In a soccer robot's left hip, this bracket turns with the fore-and-aft drive and carries the sideways drive, with 90 N m about the first axis, 60 N m about the second and 800 N upward at landings; 200 are needed a year. Datum is the sideways drive's axis and its forward-looking output face: its 65 mm nose ends at a shoulder 6 mm back, with six M3 threads on a 73 mm circle and a 3 mm pin 30° inboard of the top, and its 80 mm barrel runs back to a rim at 58.5 mm, where a stay plate needs three M4 threads 40 mm inboard, at 19 mm below and 20 and 44 mm above the axis. The other drive's output face lies 45.5 mm inboard, centred 20 mm up and 31.5 mm back, with six M5 threads and three 5 mm pins, 2.5 mm proud, on a 46 mm circle.

Two faces at right angles, loaded by both drives, ask for one solid piece, so I mill it from 7075. A 5 mm cheek with an 82 mm round end takes the nose, and its M3 heads are sunk by 2 mm. A foot 75 mm high runs back to the rim, where the stay's threads are.

The tight place is under the barrel, whose surface lies only 5.5 mm from the inboard output face. The foot is hollowed there with 0.4 mm of clearance, which leaves 5.1 mm. An M5 button head is 2.75 mm high, so I leave 2.4 mm of metal beneath it, and the head just passes. The pin hole at that spot is drilled through, because a blind one would leave a skin of under 1 mm.

Each pin bears 90 / (3 × 0.023) = 1.3 kN on 5 × 2.5 mm, or 104 MPa, which 7075 takes easily.

The model, in FreeCAD:

```python
"""Left hip saddle. Turns with the hip pitch output and carries the roll actuator; z is the roll axis."""

import math
import FreeCAD as App
import Part
from FreeCAD import Vector

HIP_Y = 106
HIP_DROP = 20
PITCH = {2: 0.4, 2.5: 0.45, 3: 0.5, 4: 0.7, 5: 0.8, 6: 1.0}
CLEAR = {2: 2.4, 2.5: 2.9, 3: 3.4, 4: 4.5, 5: 5.5, 6: 6.6}
SPOT = {2: 4.5, 2.5: 5.5, 3: 6.2, 4: 8, 5: 10}  # counterbores
PINNED = 0.02
NOSE_Z = -1  # front of the plate that the housing's nose sits in
PIN_PROUD = 2.5

# Medium actuator, which the saddle carries
MEDIUM_OD, MEDIUM_LENGTH = 80, 62
MEDIUM_NOSE_D, MEDIUM_NOSE = 65, 5
MEDIUM_MOUNT = (73, 6, 3)  # bolt circle, holes, thread
MEDIUM_CAP_THREAD = 3
SHOULDER = NOSE_Z - MEDIUM_NOSE
RIM_Z = MEDIUM_CAP_THREAD + 0.5 - MEDIUM_LENGTH  # outer face of the cap's rim
MIDDLE = (MEDIUM_LENGTH + 1) / 2  # output face to the middle of a fork

# Large actuator, whose output turns the saddle
LARGE_OUT = (46, 5, 5)  # bolt circle, thread, dowel

STAY_X = -40
HIP_FACE = 60.5
ROLL_PLUG_TURN = 60
HIP_CHEEK_D = 82
HIP_FLOOR = 2.4
HIP_FOOT_Y, HIP_STAY_SCREWS = (-24, 51), (-19, 20, 44)  # up from the roll axis
X, Z = Vector(1, 0, 0), Vector(0, 0, 1)
DOWN = Vector(0, 0, -1)


def circle_of(d, count, start=None):
    """Evenly spaced points, by default symmetric about both axes with none on x."""
    start = 180 / count if start is None else start
    return [(d / 2 * math.cos(a), d / 2 * math.sin(a)) for a in (math.radians(start + 360 * k / count) for k in range(count))]


def polar(r, degrees):
    a = math.radians(degrees)
    return r * math.cos(a), r * math.sin(a)


def belt(wheels, z):
    """A face wrapped anticlockwise round circles (x, y, radius)."""
    runs = []
    for (x0, y0, r0), (x1, y1, r1) in zip(wheels, wheels[1:] + wheels[:1]):
        a = math.atan2(y1 - y0, x1 - x0) - math.acos((r0 - r1) / math.hypot(x1 - x0, y1 - y0))
        runs.append((a, Vector(x0 + r0 * math.cos(a), y0 + r0 * math.sin(a), z), Vector(x1 + r1 * math.cos(a), y1 + r1 * math.sin(a), z)))
    edges = []
    for k, ((x, y, r), (a, start, end)) in enumerate(zip(wheels, runs)):
        before = runs[k - 1]
        turn = (a - before[0]) % math.tau
        mid = Vector(x + r * math.cos(a - turn / 2), y + r * math.sin(a - turn / 2), z)
        edges.append(Part.Arc(before[2], mid, start).toShape())
        edges.append(Part.LineSegment(start, end).toShape())
    return Part.Face(Part.Wire(edges))


def drilled(d, depth, at, way):
    """Cutters that start at a point and run along way, as do the others below."""
    return [Part.makeCylinder(d / 2, depth, at, way)]


def blind(d, depth, at, way, point=0.18):
    return drilled(d, depth, at, way) + [Part.makeCone(d / 2, 0, point * d, at + way * depth, way)]


def tapped(m, depth, at, way):
    core, floor = (m - PITCH[m]) / 2, depth + 2.5 * PITCH[m]
    return (drilled(m, depth, at, way) + drilled(2 * core, floor, at, way)
            + [Part.makeCone(core, 0, 0.36 * core, at + way * floor, way)])


def counterbored(m, sunk, depth, at, way):
    return drilled(SPOT[m], sunk, at, way) + drilled(CLEAR[m], depth, at, way)


def located(d, depth, at, way):
    """Slips over a dowel."""
    return drilled(d + PINNED, depth, at, way)


HIP_FOOT = HIP_Y - HIP_FACE


def on_foot(points, height=0):
    """Points round the pitch axis, at a height above the face of the foot."""
    return [Vector(height - HIP_FOOT, HIP_DROP - v, u - MIDDLE) for u, v in points]


low, high = HIP_FOOT_Y

# Cheek round the nose
hip_wheels = [(0, 0, HIP_CHEEK_D / 2), (4 - HIP_FOOT, high - 4, 4), (4 - HIP_FOOT, low + 4, 4)]
cheek = belt(hip_wheels, SHOULDER).extrude(Vector(0, 0, MEDIUM_NOSE))

# Foot beside the barrel
corners = [(-HIP_FOOT, low), (-35, low), (-35, high - 2), (-HIP_FOOT, high - 0.5)]
points = [Vector(x, y, RIM_Z) for x, y in corners]
foot = Part.Face(Part.makePolygon(points + points[:1])).extrude(Vector(0, 0, SHOULDER - RIM_Z))


def upright_edges(shape, places):
    return [e for e in shape.Edges
            if e.BoundBox.ZLength > 1
            and any(math.hypot(e.CenterOfMass.x - x, e.CenterOfMass.y - y) < 0.01 for x, y in places)]


foot = foot.makeFillet(4, upright_edges(foot, [corners[0], corners[2], corners[3]]))
foot = foot.makeFillet(1, upright_edges(foot, [corners[1]]))
foot = foot.cut(Part.makeCylinder(MEDIUM_OD / 2 + 0.4, SHOULDER - RIM_Z + 2, Vector(0, 0, RIM_Z - 1)))

saddle = cheek.fuse(foot).removeSplitter()

cutters = []
for y in HIP_STAY_SCREWS:
    cutters += tapped(4, 7.5, Vector(STAY_X, y, RIM_Z), Z)
cutters += drilled(MEDIUM_NOSE_D, MEDIUM_NOSE, Vector(0, 0, NOSE_Z), DOWN)
for x, y in circle_of(*MEDIUM_MOUNT[:2]):
    cutters += counterbored(3, 2, MEDIUM_NOSE, Vector(x, y, NOSE_Z), DOWN)
x, y = polar(MEDIUM_MOUNT[0] / 2, 180 - ROLL_PLUG_TURN)
cutters += located(3, MEDIUM_NOSE, Vector(x, y, NOSE_Z), DOWN)

# Screw and dowel holes for the output flange
for at in on_foot(circle_of(LARGE_OUT[0], 6, 30), 11):
    cutters += counterbored(LARGE_OUT[1], 11 - HIP_FLOOR, 11, at, -X)
pins = sorted(on_foot(circle_of(LARGE_OUT[0], 3, 0)), key=lambda pin: abs(pin.y))
cutters += drilled(LARGE_OUT[2], HIP_FOOT - MEDIUM_OD / 2, pins[0], X)  # the dowel hole under the barrel goes through
for at in pins[1:]:
    cutters += blind(LARGE_OUT[2], PIN_PROUD + 1, at, X)

for cutter in cutters:
    saddle = saddle.cut(cutter)

result = saddle.removeSplitter()
Part.show(result)
```
